This part closes the front of a robot wrist's motor and holds the front bearing of its rotor, true to the strain wave reducer that the rotor drives. Datum: the reducer's rear face, z toward the motor. The reducer has a centring recess 54 mm across and 2 deep. The motor's carrier begins at z = 3 with a bore of 50.06 mm. Eight M3 screws on a 64 mm circle clamp reducer, this part and carrier into a housing bored 70.04 mm, and the joint's 28 N m pass through that stack, or up to 62 N m when its brake slips. The bearing is 17 x 26 x 5, from z = 1.5 to 6.5, and its outer ring must be free to slide as the shaft warms. The motor's windings start at z = 10. The rotor turns at up to 3030 rpm in a sealed housing. 90 a year.

The rotor's front bearing has to run on the reducer's axis, or the wave generator is forced off centre. So the 53.99 mm pilot for the reducer and the 26.01 mm bearing bore are turned in one chucking, from aluminium 6061-T6. Each has 0.01 mm of play. The piece stays bare, since anodising would eat that up.

The bore runs straight through, without a shoulder, so the bearing's outer ring can slide. A boss of 34 mm carries it up to z = 6.5, which leaves 3.5 mm to the windings.

A flange 3 mm thick lies between reducer and carrier, with eight 3.4 mm holes. The torque passes by friction, at worst while the brake slips: 62 N m / 0.032 m / 0.15 / 8 = 1615 N a screw. An M3 of class 8.8, tightened to 70% of its yield, gives 5.03 mm² x 640 MPa x 0.7 = 2250 N. At 69.6 mm the flange clears the housing's bore, so only the pilots centre it. On the motor's side a spigot of 50.05 mm centres the carrier.

CAD program (build123d, mm):

```python
"""Small shield. The reducer's rear face, the brief's datum, is at z = -18 here; z runs toward the motor."""

import math
from dataclasses import dataclass
from build123d import *

X = Vector(1, 0, 0)
Z = Vector(0, 0, 1)
CUT = Mode.SUBTRACT
CLEAR = {2: 2.4, 2.5: 2.9, 3: 3.4, 4: 4.5, 5: 5.5, 6: 6.6, 8: 9}
POINT = 0.3  # a 118 degree drill's point over its diameter


@dataclass(frozen=True)
class Bore:
    """A drilled hole: its mouth, its way in, and what follows the drill."""
    at: Vector
    way: Vector
    d: float
    depth: float
    tap: float = 0
    tap_depth: float = 0
    sink: float = 0
    blind: bool = False
    reamed: bool = False


def plain(spots, way, d, depth, **more):
    return [Bore(Vector(*p), way, d, depth, **more) for p in spots]


def polar(r, angle, z=0):
    return Vector(r * math.cos(math.radians(angle)), r * math.sin(math.radians(angle)), z)


def ring(circle, count, z, start=0):
    return [polar(circle / 2, start + 360 * k / count, z) for k in range(count)]


def point(frame, *p):
    return (frame * Pos(*p)).position


def frame_at(origin, x, z):
    return Plane(origin, x_dir=x, z_dir=z).location


STAR_T = 1.52
BOARD_T = 1.6
BAND_WALL = 1.5
BOARD_LIFT = 14
CAP_POST = 10
BRAKE_ANGLE = 120
SLIP_T = 0.5
TAIL_LEN = 8.7
CHIP_T = 0.9
REGISTER = 2


@dataclass(frozen=True)
class Module:
    """One size of joint. z runs from the output to the cap; the side branch points along x at z = 0."""
    name: str
    barrel: float  # housing
    wall: float
    branch: float
    reach: float
    out: float  # the output flange's shoulder
    spigot: float
    spigot_len: float
    cap: tuple  # rows of radius, height and slant, from the seam to the crown
    screw: float
    screws: int
    lengths: tuple  # of the ring, output and radial screws
    cup: float
    cup_z: float
    seal: float
    pilot: float
    gear: float  # strain wave unit
    spline: float
    gear_z: tuple  # output face, front and back of the bearing's outer ring
    circles: tuple  # of the output and ring screws
    bolts: tuple  # how many of each
    torque: tuple  # rated and peak
    flange_t: float
    ledge: float
    stator: float
    stack: tuple
    rotor: float
    floor: tuple  # of the motor carrier
    bearing: tuple  # bore, outside, width, shoulder
    nose: float
    tail: float
    disc: tuple  # disc spring: outside, inside, thickness, how many are nested
    disc_free: float  # height of one, free and fitted
    disc_fitted: float
    clip: tuple  # DIN 471: groove diameter, thickness
    bore: float
    steady: tuple  # the bearing of the cable tube's far end: bore, outside, width, shoulder
    tube_stock: tuple  # outside and wall
    hub: float
    code_ring: float
    code_r: float
    encoder: float
    track_r: float
    post_r: float
    brake_r: float
    board: float
    plugs: tuple  # radius and angle of the harness plugs toward the hollow shaft and the branch
    lead: tuple  # the motor's leads: radius and angle of their hole, its diameter, and theirs
    motor_plug: tuple  # heading and distance from that hole to the mouth of the socket under the board

    tube = property(lambda m: m.steady[0] - CLOSE)
    tube_bore = property(lambda m: m.tube_stock[0] - 2 * m.tube_stock[1])
    register = property(lambda m: m.spline + 4)
    seat = property(lambda m: m.branch - 2 * BAND_WALL)
    mouth = property(lambda m: m.out + 2.5)
    shield_z = property(lambda m: m.gear_z[2])
    carrier_z = property(lambda m: m.shield_z + m.flange_t)
    ledge_z = property(lambda m: m.carrier_z + m.flange_t)
    ledge_t = property(lambda m: 2 * m.screw + 1.5)
    front_bearing_z = property(lambda m: m.shield_z + 1.5)
    wave_z = property(lambda m: m.gear_z[0] + 5.5)
    top = property(lambda m: m.floor[1])
    board_z = property(lambda m: m.top + BOARD_LIFT)
    tube_top = property(lambda m: m.board_z + BOARD_T + CHIP_T + 4.4)
    star_top = property(lambda m: m.top + SLIP_T + STAR_T)
    slip = property(lambda m: math.ceil(m.disc[0]))
    clip_z = property(lambda m: m.star_top + SLIP_T + m.disc_fitted + (m.disc[3] - 1) * m.disc[2])
    tail_z = property(lambda m: m.top + TAIL_LEN)
    post_top = property(lambda m: m.board_z + BOARD_T + CAP_POST)
    steady_z = property(lambda m: m.tail_z + 0.5)
    code_z = property(lambda m: m.board_z - CHIP_T - 3.6)
    lead_at = property(lambda m: polar(*m.lead[:2]))
    headers = property(lambda m: [Rot(0, 0, angle) * Pos(r, 0) for r, angle in m.plugs])
    drop = property(lambda m: point(m.headers[1], 0, math.sqrt(((m.ledge + m.barrel) / 4 - 2.5) ** 2 - m.plugs[1][0] ** 2), 0))
    seam = property(lambda m: Plane(Pos(0, 0, m.cap[0][1]) * Rot(0, -m.cap[0][2], 0)))
    socket = property(lambda m: frame_at((m.reach, 0, 0), Z, X))
    brake = property(lambda m: Rot(0, 0, BRAKE_ANGLE) * Pos(m.brake_r, 0, m.top))


SMALL = Module("Small", barrel=77, wall=4, branch=72, reach=48, out=-46.75, spigot=62, spigot_len=9,
               cap=((38.5, 36, 10), (38, 42, 8), (36.5, 49, 5), (32, 54.5, 3), (23, 57, 1), (12, 57.5, 0)), screw=3, screws=6, lengths=(30, 10, 8),
               cup=51, cup_z=-45.5, seal=62, pilot=38, gear=70, spline=50, gear_z=(-40.5, -35, -18), circles=(44, 64), bolts=(8, 8), flange_t=3, ledge=57,
               torque=(14, 28),  # the reducer's limit; the motor gives 18
               stator=50, stack=(-3.5, 9.5), rotor=30, floor=(16, 23), bearing=(17, 26, 5, 19.5), nose=15, tail=14, bore=12,
               steady=(10, 15, 4, 11.2), tube_stock=(10.2, 1.2), hub=18, code_ring=26, code_r=11.5, encoder=30, track_r=11.2,
               disc=(25.7, 14.3, 0.4, 3), disc_free=0.9, disc_fitted=0.55, clip=(13.4, 1),  # 185 N on the slip washers: 38 to 62 N m at the joint, and the reducer bears 70
               post_r=23, brake_r=22.3, board=67, plugs=((22.3, -125), (22.3, 0)), lead=(21.5, -144, 4, 1.3), motor_plug=(-35, 10.5))
BOND = 0.06
CLOSE = 0.01


def ring_holes(m, z, depth):
    return plain(ring(m.circles[1], m.bolts[1], z, 180 / m.bolts[1]), Z, CLEAR[m.screw], depth)


def shield_section(m):
    """Its pilot in the reducer and the bore in which the front bearing floats are turned in one chucking."""
    _, outside, width, _ = m.bearing
    low, top, land, rim = m.shield_z - REGISTER + 0.2, m.front_bearing_z + width, m.carrier_z + 3, m.gear - 0.4
    pilot, spigot, seat = m.register - CLOSE, m.stator + BOND - CLOSE, outside + CLOSE
    return [(pilot, low, 0.3), (pilot, m.shield_z), (rim, m.shield_z, 0.3), (rim, m.carrier_z, 0.3), (spigot, m.carrier_z), (spigot, land, 0.3), (outside + 8, land), (outside + 8, top, 0.3),
            (seat, top, 0.4), (seat, low, 0.3)]


def corners(section):
    """The (radius, z) points of a turned section, with its chamfers."""
    spots, out = [Vector(row[0] / 2, row[1]) for row in section], []
    for k, row in enumerate(section):
        here = spots[k]
        out += [here + (spots[n % len(spots)] - here).normalized() * row[2] for n in (k - 1, k + 1)] if len(row) > 2 else [here]
    return [(p.X, p.Y) for p in out]


def turn(section, mode=Mode.ADD, frame=Location()):
    """Revolves a section about the frame's z."""
    with BuildSketch(Plane(frame * Plane.XZ.location)) as sketch:
        Polygon(*corners(section), align=None)
    revolve(sketch.sketch.faces(), Axis(frame), mode=mode)


def sleeve(outside, inside, z0, z1, mode=Mode.ADD, frame=Location()):
    turn([(outside, z0), (outside, z1), (inside, z1), (inside, z0)], mode, frame)


def groove(root, z, width):
    sleeve(root + 6, root, z, z + width, CUT)


def drill(bores):
    """Cuts holes; threads stand at their major diameter."""
    tools = []
    for b in bores:
        r, end = b.d / 2, b.depth + (0 if b.blind else 0.3)
        side = [(r, -0.5), (r, end)]
        if b.tap:
            side = [(b.tap / 2, -0.5), (b.tap / 2, b.tap_depth), (r, b.tap_depth), (r, end)] if b.blind else [(b.tap / 2, -0.5), (b.tap / 2, end)]
        if b.sink:
            side = [(b.sink / 2 + 0.5, -0.5), (r, b.sink / 2 - r), (r, end)]
        outline = Wire.make_polygon([(u, 0, v) for u, v in [(0, -0.5), *side, (0, end + POINT * b.d * b.blind)]])
        tools.append(Plane(b.at, z_dir=b.way) * Solid.revolve(Face(outline), 360, Axis.Z))
    add(tools, mode=CUT)


section = shield_section(SMALL)
holes = ring_holes(SMALL, SMALL.shield_z, SMALL.flange_t)
grooves = ()

with BuildPart() as piece:
    turn(section)
    for one in grooves:
        groove(*one)
    if holes:
        drill(holes)

result = piece.part
```
